Three identical pins hold the door of a grain distributor: two in its hinges, one in the latch. That makes 360 a year.
- Every pin crosses a U-shaped bracket, 39 mm over its 4 mm cheeks, with 10.2 mm holes.
- In the hinges it carries a knuckle 30 mm long with a 10.4 mm bore, which turns on it.
- In the latch it carries the eye of an M10 bolt, 12 mm wide, 10.1 mm bore, centred between the cheeks by two loose rings of 10.2 mm bore. A hand puts up to 100 N on the rim of the 75 mm handwheel that tightens this bolt.
- The pins lie along the cone's slope, 54° from the horizontal.
- They must come out with hand tools, and stay in through vibration.
- Dust and damp, -20 to 40 °C.

The latch decides the size. 100 N at 37.5 mm is 3.75 Nm, and on an M10 thread that pulls about 3.75 / (0.2 x 0.010) = 1,900 N. With the eye in the middle of the bracket, the pin sees some 13.8 Nm of bending, or 145 MPa on a 9.9 mm shank. Cold-drawn free-cutting steel, 11SMnPb30, bears that well.

The 9.9 mm shank leaves 0.2 mm in the eye and 0.3 mm in the cheeks, enough for the zinc coating and free turning.

A head, 15 x 3 mm, goes at the upper end, so the pin hangs in its bracket even if the clip is lost. An 8 mm groove takes a standard snap clip. It starts 39.5 mm from the head, which gives 0.5 mm of end play. A 1 mm chamfer leads the pin in.

All of this is turned and parted off in one chucking.

The part in OpenSCAD (millimetres):

```openscad
// Clevis pin.

$fn = 96;

PIN_D = 10;
STRAP_W = 30;
CLEVIS_T = 4;
CLEVIS_IN = STRAP_W + 1;
CLEVIS_W = CLEVIS_IN + 2 * CLEVIS_T;
PIN_SHANK = PIN_D - 0.1;
PIN_HEAD_D = 15;
PIN_HEAD_T = 3;
PIN_GRIP = CLEVIS_W + 0.5;
PIN_END = 4;
CLIP_D = 8;  // DIN 6799
CLIP_T = 1;

r = PIN_SHANK / 2;
head = PIN_HEAD_D / 2;
end = -PIN_GRIP - PIN_END;
groove = -PIN_GRIP - CLIP_T - 0.05;

rotate_extrude()
    polygon([
        [0, end], [r - 1, end], [r, end + 1], [r, groove],
        [CLIP_D / 2, groove], [CLIP_D / 2, -PIN_GRIP], [r, -PIN_GRIP],
        [r, 0], [head, 0], [head, PIN_HEAD_T - 0.5],
        [head - 0.5, PIN_HEAD_T], [0, PIN_HEAD_T],
    ]);
```
